Track tension on our crawler is set by sliding the idler wheel's axle along a slot, then tightening one M4 cap screw from outside. We need the piece between that screw's head and the wheel.

Measured outward from the track's middle plane, the wheel bearing's outer face is at 8 mm and the track's edge at 20 mm. A technician must get a key on the head with the track in place. The head is 7 mm across and 4 mm high, and has to end within 25 mm for the robot to keep its width.

The screw clamps with about 3 kN, and the force must go into the bearing's inner ring only: 4 mm bore, 6.9 mm outside, with shields beyond it. The axle doesn't turn. Silt gets everywhere. 200 a year.

The job is to carry 3 kN past the track's edge without touching the bearing's shield. A plain tube does it, turned and parted from 6061-T6 bar and anodised.

It is 13 mm long, so the screw head seats 21 mm from the track's middle, 1 mm beyond the edge, and ends at 25 mm. The outside is 7 mm, like the head. Chamfers of 0.3 mm reduce the end face to 6.4 mm, which stays inside the 6.9 mm ring. The 4.1 mm bore slides over the screw.

The end face has 19 mm², so the clamp force gives about 160 MPa, well under the alloy's yield of some 275 MPa. Both ends are alike, and it can't be fitted the wrong way round.

The part in CadQuery (millimetres):

```python
"""Idler sleeve. Its origin is on the wheel bearing's outer face, 8 mm from the track's middle plane, and z runs outward to the screw's head."""

import cadquery as cq

CHAMFER = 0.3  # on the outside edge of both ends
TRACK_X = 126
WHEEL_W = 22
WHEEL_DISH = 3
HUB_W = WHEEL_W - 2 * WHEEL_DISH
IDLER_HEAD_X = 147
SPACER_NOSE_D = 7
SPACER_BORE = 4.1

IDLER_SLEEVE_L = IDLER_HEAD_X - TRACK_X - HUB_W / 2
d = SPACER_NOSE_D
bore = SPACER_BORE
length = IDLER_SLEEVE_L

result = (
    cq.Workplane("XY")
    .circle(d / 2)
    .extrude(length)
    .faces("<Z or >Z")
    .edges()
    .chamfer(CHAMFER)
    .faces(">Z")
    .workplane()
    .hole(bore)
)
```
